This sheet is repeated to form the lower part of a three-phase choke's core: three upright limbs joined by a yoke. The stack is 31.5 mm thick, and we build 10,000 cores a year.

Heights are from the lower edge, which must stand flat on two supports. The coils' formers fit limbs 30 mm wide at 60 mm pitch and stand on the yoke at 30 mm. A separate top yoke has its underside at 123.5 mm. Spacers fill the gap below it, 5 mm on the outer limbs and 7.5 mm on the middle one.

Each limb carries a peak flux of 1.1 mWb at 50 to 60 Hz, continuously, in 40 °C air. Keep the losses low. The sheets must hold together as one solid block that cannot buzz.

Alternating flux calls for thin, insulated sheets. I use 0.5 mm M400-50A electrical steel with a weldable coating. At 97% fill, a limb has 30 x 31.5 x 0.97 = 917 mm² of steel, so 1.1 mWb gives 1.2 T on average.

Making the limbs and yoke in one piece leaves no joint for the flux at the bottom. The yoke is as deep as a limb is wide, 30 mm. The sheet is 150 mm wide, with outer limbs reaching 118.5 mm and the middle one 116 mm, which leaves the two gaps.

A die pierces and blanks the outline from strip, with 0.5 mm radii at the corners. Three half-round grooves of 1.5 mm radius, one under each limb, cross the lower edge of the finished stack. The weld beads that join the sheets lie in them, so the stack still stands flat. The beads hold only the lower edge, and the limbs rise up to 88.5 mm above the yoke, where loose sheets would buzz. So resin must also bond the sheets face to face, right up to the limbs' tops.

The part in OpenSCAD (millimetres):

```openscad
// E sheet.

$fn = 96;

LIMB = 30;
PITCH = 60;
WINDOW_H = 93.5;
SHEET_T = 0.5;
// the gap on all limbs, and more on the middle one for its stray flux
STRIP_T = 5;
SPACER_T = 2.5;
GROOVE_R = 1.5;
PUNCH_R = 0.5;
CORE_L = 2 * PITCH + LIMB;
LIMBS = [-PITCH, 0, PITCH];
LIMB_TOPS = [for (more = [0, SPACER_T, 0]) LIMB + WINDOW_H - STRIP_T - more];

module outline() {
    translate([-CORE_L / 2, 0])
        square([CORE_L, LIMB]);
    for (i = [0 : len(LIMBS) - 1])
        translate([LIMBS[i] - LIMB / 2, 0])
            square([LIMB, LIMB_TOPS[i]]);
}

// rounds outer and inner corners alike
module rounded(r) {
    offset(r = -r) offset(r = 2 * r) offset(delta = -r) children();
}

// grooves for the stack's welds
module grooves() {
    for (x = LIMBS)
        translate([x, 0])
            circle(r = GROOVE_R);
}

linear_extrude(height = SHEET_T)
    difference() {
        rounded(PUNCH_R) outline();
        grooves();
    }
```
